A robot's lower arm carries its cable conduit in an open channel, and this part closes the channel over the arm's middle and keeps the conduit in place. Measured along the arm from the shoulder axis and across it from the line between its joints, the arm's flat face runs from about 185 to 429 and from −106 to 30 mm, with M4 threads at (196, −98.5), (310, −100.5), (418, −96.5), (196, 24), (310, 23.5) and (418, 24), and four more at 234 and 384 along, −76 and −4 across. Between each pair of these four sits a rubber clamp block 32 × 40 mm that stands 1 mm proud of the face and has to be pressed flush; the arm swings at 210°/s among weld spatter, and 3,000 are needed a year.

The shoulder motor lifts whatever is fixed to this arm, so the cover is 2 mm aluminium 5052-H32: 0.17 kg, where steel would weigh 0.51 kg.

It is a flat laser-cut plate, since the face it lies on is flat. Its outline spans 244 mm along the arm and about 135 mm across, and bows slightly at the back to follow the arm's edge.

Six screws hold the edges. They alone would let the middle bulge over the rubber blocks. The other four stand 72 mm apart across the arm, one on each side of a block, so the push is taken right beside it and each block is squeezed by its full 1 mm. That also makes the blocks grip the conduit. All ten holes are 4.5 mm for M4. The sheet is deburred and powder coated.

The model, in build123d:

```python
"""Arm cover."""

import math
from collections import namedtuple
from build123d import *

LEAD_IN = 0.5  # chamfer at the mouth of a seat
PITCH = {3: 0.5, 4: 0.7, 5: 0.8, 6: 1, 8: 1.25, 10: 1.5, 12: 1.75, 14: 2, 16: 2}
DRILL_POINT = 0.18  # of its diameter, at 140 degrees
CENTRE = [(0, 0)]
CUT = Mode.SUBTRACT


def point(axis, level, u, v):
    """A point at a level along an axis; u and v are the other two coordinates, in the order x, y, z."""
    return Vector({"X": (level, u, v), "Y": (u, level, v), "Z": (u, v, level)}[axis[-1]])


def heading(way):
    return point(way, -1 if way[0] == "-" else 1, 0, 0)


def seat(way, level, at=(0, 0)):
    """The place on a face that looks along way: z stands out of the face."""
    return Plane(point(way, level, *at), x_dir=point(way, 0, 1, 0), z_dir=heading(way)).location


def around(axis, at=(0, 0)):
    return Axis(point(axis, 0, *at), heading(axis))


def grid(us, vs):
    return [(u, v) for u in us for v in vs]


def corners(points):
    """Each corner with the directions into and out of it, and its radius (a chamfer, if negative)."""
    flat = [Vector(p[0], p[1]) for p in points]
    for k, p in enumerate(points):
        yield flat[k], (flat[k] - flat[k - 1]).normalized(), (flat[(k + 1) % len(flat)] - flat[k]).normalized(), p[2] if len(p) > 2 else 0


def sketch(points, axis="Z", level=0):
    """The face inside corners (u, v, radius), looking along the axis."""
    runs = []
    for p, a, b, r in corners(points):
        half = math.radians(a.get_angle(b)) / 2
        back = r * math.tan(half) if r > 0 else -r
        crown = [p + (b - a).normalized() * r * (1 / math.cos(half) - 1)] if r > 0 else []
        runs.append([point(axis, level, q.X, q.Y) for q in ([p - a * back, *crown, p + b * back] if r else [p])])
    edges = []
    for run, following in zip(runs, runs[1:] + runs[:1]):
        if len(run) > 1:
            edges.append(Edge.make_three_point_arc(*run) if len(run) == 3 else Edge.make_line(*run))
        if (following[0] - run[-1]).length > 1e-6:
            edges.append(Edge.make_line(run[-1], following[0]))
    face = Face(Wire(edges))
    return face if face.normal_at().dot(heading(axis[-1])) > 0 else -face


def discs(d, at=CENTRE, axis="Z", level=0):
    return [Face(Wire.make_circle(d / 2, Plane(seat(axis[-1], level, p)))) for p in at]


def inset(points, by):
    """The outline moved inward, with its radii kept concentric."""
    sense = math.copysign(1, sum(p[0] * q[1] - p[1] * q[0] for p, q in zip(points, points[1:] + points[:1])))
    moved = []
    for p, a, b, r in corners(points):
        q = p + Vector(-a.Y - b.Y, a.X + b.X) * (sense * by / (1 + a.dot(b)))
        moved.append((q.X, q.Y, max(r - by * math.copysign(1, sense * a.cross(b).Z), 0.5) if r > 0 else r))
    return moved


def section(profile, axis="Z", at=(0, 0)):
    """Half the section of a round body, from corners (radius, level along the axis, corner radius)."""
    radial = point(axis, 0, 1, 0)
    return Plane(point(axis, 0, *at), x_dir=radial, z_dir=radial.cross(heading(axis[-1]))) * sketch(profile)


Pocket = namedtuple("Pocket", "name way top floor outline")
Bore = namedtuple("Bore", "name way top floor d at cored fit", defaults=(CENTRE, 0, False))  # fit: H7, with a lead-in
Spigot = namedtuple("Spigot", "name way top floor d outside at fit", defaults=(CENTRE, True))  # a round left standing
Drill = namedtuple("Drill", "name way top floor d at")


def cutters(cut):
    """What a feature takes away."""
    out = -1 if cut.way[0] == "-" else 1
    if isinstance(cut, Pocket):
        return [Solid.extrude(sketch(cut.outline, cut.way, cut.floor), heading(cut.way) * abs(cut.top - cut.floor))]
    r = cut.d / 2
    if isinstance(cut, Spigot):
        nose = [(r - LEAD_IN, cut.top), (r, cut.top - out * LEAD_IN)] if cut.fit else [(r, cut.top)]
        profile = [*nose, (r, cut.floor), (cut.outside / 2, cut.floor), (cut.outside / 2, cut.top)]
        return [Solid.revolve(section(profile, cut.way, p), 360, around(cut.way, p)) for p in cut.at]
    if isinstance(cut, Bore):
        mouth = [(r + LEAD_IN, cut.top), (r, cut.top - out * LEAD_IN)] if cut.fit else [(r, cut.top)]
        profile = [*mouth, (r, cut.floor), (0, cut.floor)]
    elif isinstance(cut, Drill):
        profile = [(r, cut.top), (r, cut.floor), (0, cut.floor - out * DRILL_POINT * cut.d)]
    else:
        pitch = cut.pitch or PITCH[cut.d]
        core, end = cut.d - pitch, cut.floor - out * 2 * pitch
        profile = [(r, cut.top), (r, cut.floor), (core / 2, cut.floor), (core / 2, end), (0, end - out * DRILL_POINT * core)]
    tool = Solid.revolve(section([(0, cut.top), *profile], cut.way), 360, around(cut.way))
    return [Pos(point(cut.way, 0, *p)) * tool for p in cut.at]


def machine(cuts, place=Pos()):
    """Cuts the features from the part being built."""
    if cuts:
        add([place * tool for cut in cuts for tool in cutters(cut)], mode=CUT, clean=False)


COVER_T = 2
CHANNEL_Z = -40
CLIP_X = (234, 384)
CLIP_SCREWS = grid(CLIP_X, (CHANNEL_Z - 36, CHANNEL_Z + 36))
ARM_COVER = [(186, -102, 6), (310, -105, 400), (428, -100, 6), (428, 28, 6), (186, 28, 6)]
ARM_COVER_SCREWS = [(196, -98.5), (310, -100.5), (418, -96.5), (196, 24), (310, 23.5), (418, 24)]
outline = inset(ARM_COVER, -1)
t = COVER_T
holes = [(4.5, ARM_COVER_SCREWS + CLIP_SCREWS)]
windows = ()
cuts = ()

with BuildPart() as plate:
    extrude(sketch(outline), t)
    for d, at in holes:
        extrude(discs(d, at), t, mode=CUT)
    for window in windows:
        extrude(sketch(window), t, mode=CUT)
    machine(cuts)

result = plate.part
```
